To tension a rubber track, a screw pushes this piece forward in a fixed tube, and the piece pushes the fork of the front idler.

- Tube: 50 x 50 x 4 mm, 230 mm long, 42 mm square inside with 2 mm corners. A weld seam stands up along the middle of its floor.
- At the normal setting an M16 screw's end touches the piece's tail 73 mm from the tube's rear end, and the fork's steel bridge lies 270 mm from it.
- Travel from there: 35 mm back, 50 mm forward, by hand.
- Load: 30 kN straight back from the idler, 14 mm below the tube's middle.
- Mud and water get in; grease is allowed.
- 400 a year.

Bright square bar comes in 41.3 mm (1 5/8 in), which leaves 0.35 mm a side in the tube. That is a good sliding fit without machining four faces, so I saw S355 bar to about 197 mm. It also welds readily to the fork's bridge.

Drawn bar has nearly sharp corners, which would foul the tube's 2 mm ones by about 0.3 mm, so I mill all four to a 3 mm radius along the whole length. A groove underneath, 10 mm wide and 1.5 mm deep, passes over the weld seam and lets water out. The tail has a 2 mm chamfer to lead it into the tube.

The load is mild for a solid bar: 30 kN × 14 mm bends it with about 37 MPa, and the thrust adds 18. At full travel 107 mm still lies in the tube, more than twice the bar's width, so it does not cock.

CAD program (CadQuery, mm):

```python
"""Slide. X runs forward from its tail, which lies 73 mm ahead of the tube's rear end; HOUSING_X is that end's place on the whole undercarriage."""

import cadquery as cq

PLATE_T = 12
HOUSING_X = 995
HOUSING_L = 230
SLIDE_W, SLIDE_R, SLIDE_CHAMFER = 41.3, 3, 2  # bright square bar 1 5/8 in, its faces as drawn and its corners milled round; greased, with 0.35 of play a side in the tube
SEAM_W, SEAM_DEPTH = 10, 1.5  # a groove underneath clears the tube's seam and drains the housing
SLIDE_BACK, SLIDE_OUT = 40, 50  # from the setting drawn; the weld bead at the bridge takes 5 of the 40
BRIDGE_X = HOUSING_X + HOUSING_L + SLIDE_BACK
SCREW_L = 150
M16_NUT = 14.8
JAM_NUT_X = HOUSING_X - PLATE_T - M16_NUT
SCREW_X = JAM_NUT_X - SLIDE_OUT
SLIDE_X = SCREW_X + SCREW_L
SLIDE_L = BRIDGE_X - SLIDE_X

slide = (
    cq.Workplane("YZ")
    .rect(SLIDE_W, SLIDE_W)
    .extrude(SLIDE_L)
    .edges("|X")
    .fillet(SLIDE_R)
    .faces("<X")
    .edges()
    .chamfer(SLIDE_CHAMFER)  # lead-in at the tail
)
seam = (
    cq.Workplane("YZ")
    .center(0, -SLIDE_W / 2)
    .rect(SEAM_W, 2 * SEAM_DEPTH)
    .extrude(SLIDE_L)
)

result = slide.cut(seam)
```
